The front of a small quadcopter's body needs a cap that holds two headlights and an infrared emitter and continues the lines of the top shell behind it. Measured from the body's front wall and the height of the lamp axes, the lamps sit 20 mm either side of centre with their mouths 22.8 mm ahead, each with a ring 12.1 mm across and 1.8 mm thick and a 9.9 mm body behind it; the emitter's sleeve, 3.4 mm across, looks out on the centre line 13.3 mm ahead and 1.6 mm up. Two 1.7 mm screws, 5 mm long, come forward through 1.1 mm lugs on the wall, set 0.1 mm back from its face, 5.2 mm either side of centre and 1.1 mm up, the cap takes knocks when a beginner hits a wall, and 100,000 are needed a year.

A hollow shape with lamp seats facing forward and screws from behind can be drawn in one direction, so it is moulded in ABS with 1 mm walls and no slide.

Each barrel starts as a 14 mm circle at the lamp and swells toward the body to meet the top shell's section. The ring's seat is 12.16 mm across and 1.8 mm deep. A 10.2 mm hole behind it leaves a ledge 1 mm thick, which takes a push on the lamp. The outer wall round the seat is 0.92 mm.

A brow joins the barrels and carries a short tube with a 3.46 mm bore for the emitter. Two 3.6 mm bosses reach back to the lugs. Their 1.35 mm pilots run on beyond the screws' ends to core the bosses: they are 12 mm deep, which leaves 1.3 mm at the face. Pilots 9 mm deep would stop 4.3 mm short of it: the last 3.3 mm of each boss would be solid, 3.9 mm across behind a 1 mm wall, and would leave a sink mark. The wall round each pilot is still 1.3 mm thick where it meets the face, so a faint mark may remain.

CAD program (CadQuery, mm):

```python
"""Nose cap: X across, Y up, Z forward. The body's front wall is at Z = 39.2, the lamps' axes at Y = 46.7.

Constants that end in _Y and _Z are places in the craft, whose y runs aft and z up.
"""

import math
import cadquery as cq

WALL = 1.0
DRAFT = math.tan(math.radians(0.6))
SHUT_DRAFT = math.tan(math.radians(3.2))  # of notches and windows, beside which the halves of a mould shut on each other
CORNER_R = 0.5  # in the corners between walls
TOP_SPLIT = 41.3
FRONT_Y = -39.2
SEAM = [(11, -41.4, 4), (21, -47, 5)]  # between nose cap and top shell
GAP = 0.12  # at seams that show
BOSS = 3.6
PILOT = 1.35
PILOT_GRIP = 4.0  # no screw goes deeper into its boss
SLEEVE_D = 3.4
LAMP_X = 20.0
LAMP_Y = -62.0
LAMP_Z = 46.7
LAMP_R = 7.0
RING_R = 6.05
RING_H = 1.8
BARREL_ROOT = [8.55, 8.5, 8.6, 8.7, 8.7, 8.6, 8.3, 7.9, 7.8, 8.2, 9.6, 11.2, 11.4, 10.3, 8.8, 7.9, 7.5, 7.4, 7.4, 7.4, 7.6, 8.3, 9.5, 8.95]  # radius at every 15 degrees, from the outer side over the top
BROW = [(-38, 52.3), (-41.4, 52.25), (-52.1, 51.6, 2.2), (-52.5, 46.1, 1), (-47, 43.9, 4), (-43, 40.0, 2), (-38, 39.9)]
EYE_Y, EYE_Z = -52.5, 48.3
NOSE_SCREW = (5.2, 47.8)
NOSE_LIP = 20.7


def symmetric(half):
    """A closed plan from its half on the +x side, listed from front to back."""
    return [*half, *[(-x, *rest) for x, *rest in reversed(half)]]


def outline(workplane, points, inset=0.0):
    """A closed wire through corners (x, y, radius), listed anticlockwise and moved inward by inset."""
    spots, corners = [cq.Vector(p[0], p[1]) for p in points], []
    for k, spot in enumerate(spots):
        a, b = (spot - spots[k - 1]).normalized(), (spots[(k + 1) % len(spots)] - spot).normalized()
        turn = math.atan2(a.cross(b).z, a.dot(b))
        inward = cq.Vector(-a.y - b.y, a.x + b.x).normalized()
        spot = spot + inward * (inset / math.cos(turn / 2))
        if len(points[k]) > 2:
            r = max(points[k][2] - math.copysign(1, turn) * inset, CORNER_R + 0.1 if inset > 0.8 else 0.25)
            reach, bulge = r * math.tan(abs(turn) / 2), math.copysign(r / math.cos(turn / 2) - r, turn)
            corners.append((spot - a * reach, spot + inward * bulge, spot + b * reach))
        else:
            corners.append((spot,))
    start = corners[-1][-1]
    path = workplane.moveTo(start.x, start.y)
    for corner in corners:
        path = path.lineTo(corner[0].x, corner[0].y)
        if len(corner) == 3:
            path = path.threePointArc(corner[1], corner[2])
    return path.close()


def plan(z):
    """A workplane for the craft's x and y, at its height z."""
    return cq.Workplane(cq.Plane(origin=(0, z, 0), xDir=(1, 0, 0), normal=(0, 1, 0)))


def post(x, y, z0, z1, d, draft=DRAFT):
    """A boss or hole: d across at z1, drafted toward its root or mouth at z0."""
    if not draft:
        return cq.Workplane("XY", origin=(x, y, z0)).circle(d / 2).extrude(z1 - z0)
    height = abs(z1 - z0)
    cone = cq.Solid.makeCone(d / 2 + height * draft, d / 2, height, cq.Vector(x, y, z0), cq.Vector(0, 0, z1 - z0))
    return cq.Workplane(obj=cone)


def deep_pilot(x, y, mouth, floor, d):
    """A screw's hole that goes on to core out its boss: d across where the screw ends, and drafted from there both ways."""
    return post(x, y, mouth - math.copysign(1, floor - mouth), floor, d - 2 * DRAFT * (abs(floor - mouth) - PILOT_GRIP))


def pair(shape):
    return shape.mirror("YZ", union=True)


def barrel_points(z, inset=0.0, blend=1.0, grow=0.0):
    """Points round a lamp barrel: its root's section at blend 1, the lamp's circle at 0."""
    radii = [LAMP_R + (r - LAMP_R) * blend ** (1 + max(r - 8.7, 0) / 2.5) + grow - inset for r in BARREL_ROOT]
    return [
        cq.Vector(LAMP_X + r * math.cos(math.radians(15 * k)), LAMP_Z + r * math.sin(math.radians(15 * k)), z)
        for k, r in enumerate(radii)
    ]


def ahead_of_seam(inset, z0, half=32):
    points = [(-half, -80), (half, -80), *symmetric([(half, SEAM[-1][1]), *SEAM[::-1]])]
    return outline(plan(z0), points, inset).extrude(95 - z0)


def nose_form(inset=0.0):
    """The nose cap's outer form, or the room inside it; X across, Y up, Z forward."""
    front, root = -LAMP_Y, -SEAM[1][1]
    rows = [(front - k * (front - root) / 3, k / 3, 0) for k in range(4)] + [(root - 5, 1, 0.1), (root - 10, 1, 0.2)]
    rings = [
        cq.Wire.assembleEdges([
            cq.Edge.makeSpline(barrel_points(z, inset, blend, grow), periodic=True, parameters=list(range(25)))
        ])
        for z, blend, grow in rows
    ]
    top = front - 2.8 * inset if inset else front + 1
    room = cq.Workplane("XY", origin=(20, 45, 30)).rect(40, 30).extrude(top - 30)
    barrel = cq.Workplane(obj=cq.Solid.makeLoft(rings)).intersect(room)
    side = cq.Workplane(cq.Plane(origin=(-16.5, 0, 0), xDir=(0, 0, -1), normal=(1, 0, 0)))
    brow = outline(side, [(y + 2 * (y > -39), *rest) for y, *rest in BROW], inset).extrude(33)
    return brow.union(barrel).union(barrel.mirror("YZ"))


def nose_lip(z0):
    """Under the top shell, the nose reaches back to the front wall."""
    front, back = SEAM[-1][1] - 2, FRONT_Y - GAP
    points = symmetric([(NOSE_LIP + (back - front) * SHUT_DRAFT, front), (NOSE_LIP, back)])
    return plan(z0).polyline(points).close().extrude(TOP_SPLIT - 0.1 - z0)


def make_nose_cap():
    back = -FRONT_Y - 0.1
    keep = ahead_of_seam(GAP, 35).union(nose_lip(35))
    nose = nose_form().cut(nose_form(WALL)).intersect(keep)

    boss = post(*NOSE_SCREW, -EYE_Y - 0.8, back, BOSS).intersect(nose_form(WALL / 2))
    nose = nose.union(boss).union(boss.mirror("YZ"))
    nose = nose.cut(pair(deep_pilot(*NOSE_SCREW, back, back + 12, PILOT)))  # nearly to the face, against sink marks

    # seats of the lamp cups, and the socket of the front emitter
    nose = nose.cut(pair(post(LAMP_X, LAMP_Z, -LAMP_Y + 1, -LAMP_Y - RING_H, 2 * RING_R + 0.06, 0)))
    nose = nose.cut(pair(post(LAMP_X, LAMP_Z, -LAMP_Y, -LAMP_Y - 3.6, 10.2, 0)))
    nose = nose.union(post(0, EYE_Z, -EYE_Y - 2.2, -EYE_Y + 0.1, SLEEVE_D + 1.8, 0))
    nose = nose.cut(post(0, EYE_Z, -EYE_Y - 6, -EYE_Y + 1, SLEEVE_D + 0.06, 0))
    return nose.cut(post(0, EYE_Z, -EYE_Y - 9, -EYE_Y - 3.4, 4.3))


result = make_nose_cap()
```
